This double gear sits in the train of a valve actuator, one step before the output. The motor drives it through one set of teeth. A hand key can drive it through a slipping ring in its bore. Heights are in mm from the gear's foot.
- Output gear: module 0.8, 54 teeth, profile shift −0.3, from 4 to 12, centre distance 27.2.
- Driving pinion: module 0.6, 15 teeth, shift +0.3, from −1.3 to 4, centre distance 16.5.
- Tolerance ring: fits a 5 mm bore, 8 wide, from 0.1 to 8.1; slips at 0.18 Nm for the life of the product.
- Shaft above the ring: 4.95 across.
- A fixed plate lies at 16.1.
- Torque: up to 0.42 Nm from the motor, at about 12 rpm.
- Greased for life, 0 to 50 °C.
- Yearly need: 50,000.

The ring decides the material. It presses outward all the time, and in a plastic bore that squeeze would creep away and the slip torque with it. Sintered steel keeps it, and oil in its pores helps the gear to run.

Both sets of teeth are straight and stand on two levels, so the gear is pressed without machining the teeth. The wheel has 40 teeth of module 0.6 and is 3.5 mm wide. The pinion has 14 teeth of module 0.8 and runs on up to 15.7 mm. Beyond its mesh that extra length guides the gear on the shaft, and it leaves 0.4 mm to the plate.

At 0.42 Nm the pinion's teeth carry 420 / 5.6 = 75 N. A profile shift of +0.3 keeps 14 teeth from being undercut, and the wheel's −0.3 answers the driving pinion's shift. Between tooth root and bore 2.3 mm of metal remains, enough for the powder to fill.

The model, in FreeCAD:

```python
"""Override gear."""

import FreeCAD as App
import Part
from FreeCAD import Vector
from math import acos, cos, pi, radians, sin, tan

PLATE_Z = 106.1
SEAT_D = 5
OVERRIDE_Z = 90
SHIFT, BACKLASH = 0.3, 0.18  # in modules
MESHES = [(0.8, 14, 54, 127), (0.6, 15, 40, 55), (0.6, 18, 45, 57), (0.6, 18, 48, 58), (0.6, 18, 48, 84), (0.5, 14, 50, 170)]


def teeth(module, count, shift, phase, z0, z1):
    """Spur teeth of 20 degrees; one points along phase. Each flank is an arc through three points of the involute"""
    pitch, pressure = module * count / 2, radians(20)
    base, root, tip = pitch * cos(pressure), pitch + module * (shift - 1.3), pitch + module * (shift + 1)
    foot = max(base, root + 0.2 * module)

    def point(radius, tooth, side, flare=0):
        roll = acos(min(base / radius, 1))
        half = (pi / 2 + 2 * shift * tan(pressure) - BACKLASH / 2) / count + tan(pressure) - pressure - tan(roll) + roll
        angle = radians(phase + 360 * tooth / count) + side * (half + flare / radius)
        return Vector(radius * cos(angle), radius * sin(angle), z0)

    edges = []
    for k in range(count):
        rising = [point(r, k, -1) for r in (foot, (foot + tip) / 2, tip)]
        falling = [point(r, k, 1) for r in (tip, (foot + tip) / 2, foot)]
        start, end = point(root, k, -1, 0.1 * module), point(root, k, 1, 0.1 * module)
        following = point(root, (k + 1) % count, -1, 0.1 * module)
        edges.append(Part.LineSegment(start, rising[0]).toShape())
        edges.append(Part.Arc(*rising).toShape())
        edges.append(Part.LineSegment(rising[-1], falling[0]).toShape())
        edges.append(Part.Arc(*falling).toShape())
        edges.append(Part.LineSegment(falling[-1], end).toShape())
        edges.append(Part.LineSegment(end, following).toShape())
    return Part.Face(Part.Wire(edges)).extrude(Vector(0, 0, z1 - z0))


def wheel(mesh, z0, z1):
    module, _, count, bearing = mesh
    return teeth(module, count, -SHIFT, bearing, z0, z1)


def pinion(mesh, z0, z1):
    module, count, _, bearing = mesh
    return teeth(module, count, SHIFT, bearing + 180 + 180 / count, z0, z1)


GEAR_TOP = PLATE_Z - 0.4

part = wheel(MESHES[1], 0, 3.5)
part = part.fuse(pinion(MESHES[0], 3.5, GEAR_TOP - OVERRIDE_Z)).removeSplitter()
part = part.cut(Part.makeCylinder(SEAT_D / 2, GEAR_TOP - OVERRIDE_Z))

result = part
Part.show(result)
```
